In a hand vacuum pump, this ring carries the piston on its rod, takes the return spring, and lets air out past a floating seal on the forward stroke. Measured forward from the rod's shoulder, a 7 mm nose stands 4.8 mm high; a 9.6 mm pin of the next ring must be seated at 6 mm, so that a 4 x 1.5 mm O-ring, centred by this ring, is squeezed into the 1.2 mm between nose and pin; the spring, 17.6 mm inside and 20 mm outside, bears at 14 mm with 10 to 19 N. The seal, 12.5 mm in the bore, lands at 19.5 mm, and its skirt, 25.4 mm inside, hangs back to 16.5 mm. The cylinder narrows to 26.9 mm where this ring runs. At full stroke, ribs on a circle 21 to 28 mm across stop it at the 14 mm face, with up to 200 N. Quantity: 30,000 yearly.

Acetal slides well in the cylinder and holds a small injection-moulded shape.

A 26.3 mm flange, 2 mm thick, sits at 14 mm. Its back takes both the spring and the stop ribs, and its edge guides the piston with 0.3 mm a side at the narrowest place. A 17 mm rim centres the spring and runs forward to 19.5 mm, where its end, about 14 to 17 mm across, is the seal's rear seat.

Three notches, 4 mm wide, cut through rim and flange. When the seal rests on the rim, air coming through the seal's middle leaves by them. Without the notches the rim would shut it in.

The hub has a 7.3 mm hole for the nose and the O-ring, and a 9.9 mm socket for the pin, with a shelf between them at 6 mm to clamp on. A flat, 1 mm inside the flange's edge, keeps the gate's stub off the cylinder.

The part in CadQuery (millimetres):

```python
"""Rear piston ring. Z runs forward along the pump's axis, with the rod's shoulder at z = 38."""

import cadquery as cq

DRAFT = 1  # degrees
SPIGOT_END = 24
ROD_END = 38
NOSE_D = 7
BORE_END = 64.5
STROKE = 28
PISTON_BACK, PISTON_FRONT = SPIGOT_END + STROKE, BORE_END - 2
RING_T = 2
REAR_RING_D = 26.3
RIM_D = 17
RIM_FLOOR, GATE_FLAT = PISTON_BACK - 2, REAR_RING_D / 2 - 1
NOTCHES = 3
NOTCH_W = 4
HUB_D = 13
PIN_D = 9.6
PIN_END = 44
RING_PLAY = 0.3
SEAL_T = 2
SEAL_FLOAT = 1
SEAL_BACK = PISTON_FRONT - RING_T - SEAL_FLOAT - SEAL_T


def at(*corners):
    """Filter for the round edges that run through corners (r, z)."""
    return lambda e: any(abs(e.radius() - r) < 0.01 and abs(e.Center().z - z) < 0.01 for r, z in corners)


hub, rim, floor = HUB_D / 2, RIM_D / 2, RIM_FLOOR
nose, pin = (NOSE_D + RING_PLAY) / 2, (PIN_D + RING_PLAY) / 2
ring = (
    cq.Workplane("XZ")
    .polyline([
        (nose, ROD_END), (hub - 0.2, ROD_END), (hub, floor - RING_T), (rim - 0.1, floor - RING_T),
        (rim, PISTON_BACK), (REAR_RING_D / 2, PISTON_BACK),
        (REAR_RING_D / 2, PISTON_BACK + RING_T), (rim, PISTON_BACK + RING_T),
        (rim - 0.1, SEAL_BACK), (rim - 1.6, SEAL_BACK), (rim - 1.8, floor),
        (pin + 0.1, floor), (pin, PIN_END), (nose, PIN_END),
    ])
    .close()
    .revolve(360, (0, 0, 0), (0, 1, 0))
)
ring = ring.edges("%CIRCLE").filter(at((rim - 0.1, floor - RING_T))).fillet(0.8)
ring = (
    ring.edges("%CIRCLE")
    .filter(at((hub, floor - RING_T), (REAR_RING_D / 2, PISTON_BACK + RING_T), (rim - 1.8, floor)))
    .fillet(0.5)
)

# Air notches through rim and flange
notches = (
    cq.Workplane("XY", origin=(0, 0, PISTON_BACK))
    .polarArray(hub, 180, 360, NOTCHES)
    .rect(REAR_RING_D / 2, NOTCH_W, centered=(False, True))
    .extrude(SEAL_BACK - PISTON_BACK + 1, taper=-DRAFT)
)
ring = ring.cut(notches)

# Flat that keeps the gate's stub off the bore
flat = (
    cq.Workplane("YZ", origin=(GATE_FLAT, 0, PISTON_BACK))
    .rect(REAR_RING_D, 4 * RING_T)
    .extrude(RING_T)
)
result = ring.cut(flat)
```
